A drone lands on two level skids of 30 mm tube, whose axes must lie 26 mm above the ground, and each tube end needs something to stand on that also closes it. A foot bears 135 N at rest and about 400 N in a firm landing, on concrete, stubble or wet steel, and mustn't pull off when the craft drags sideways; 800 a year.

Grip, cushioning and a closed end all come from one rubber cap. EPDM resists sun and yard water, and the shape is pressed in a mould with a plain core.

The axis height fixes the outside at 52 mm. That leaves 10.9 mm of rubber under the tube to take the landing. The cap reaches 28 mm over the tube, with 0.1 mm all round for adhesive, and that length holds it against side drag. The end wall is 6 mm thick. Behind the tread the outside narrows to 38 mm, so stubble slides past instead of catching the rim, and rubber is saved where nothing touches the ground. The mouth is slightly flared, to let the tube in without scraping off the glue.

CAD program (FreeCAD, mm):

```python
"""Foot."""

import math
import FreeCAD as App
import Part
from FreeCAD import Vector

GLUE = 0.1                          # bond line
LEG_D = 30
FOOT_D = 52
FOOT_L = 34
FOOT_END = 6


def half(profile):
    """A (radius, z) profile, standing ready to be revolved about z; a third number rounds that corner."""
    points = [Vector(corner[0], 0, corner[1]) for corner in profile]
    starts, ends, arcs = [], [], []
    for i, (x, z, *radius) in enumerate(profile):
        point = points[i]
        if radius:
            r = radius[0]
            before = (points[i - 1] - point).normalize()
            after = (points[(i + 1) % len(points)] - point).normalize()
            angle = before.getAngle(after) / 2
            setback = r / math.tan(angle)
            middle = point + (before + after).normalize() * (r / math.sin(angle) - r)
            start, end = point + before * setback, point + after * setback
            arcs.append(Part.Arc(start, middle, end).toShape())
        else:
            start = end = point
            arcs.append(None)
        starts.append(start)
        ends.append(end)

    edges = []
    for i, arc in enumerate(arcs):
        if arc:
            edges.append(arc)
        edges.append(Part.LineSegment(ends[i], starts[(i + 1) % len(starts)]).toShape())
    return Part.Face(Part.Wire(edges))


def turned(profile):
    return half(profile).revolve(Vector(0, 0, 0), Vector(0, 0, 1), 360)


FOOT_PROFILE = [(0, FOOT_END), (FOOT_D / 2 - 4, FOOT_END), (FOOT_D / 2, FOOT_END - 4, 2), (FOOT_D / 2, FOOT_END - 16, 4), (FOOT_D / 2 - 7, FOOT_END - FOOT_L),
                (LEG_D / 2 + 0.6, FOOT_END - FOOT_L), (LEG_D / 2 + GLUE, FOOT_END - FOOT_L + 2), (LEG_D / 2 + GLUE, 0), (0, 0)]


def make_foot():
    """Rubber cap, bonded on; z = 0 is the skid's end."""
    return turned(FOOT_PROFILE)


result = make_foot()
Part.show(result)
```
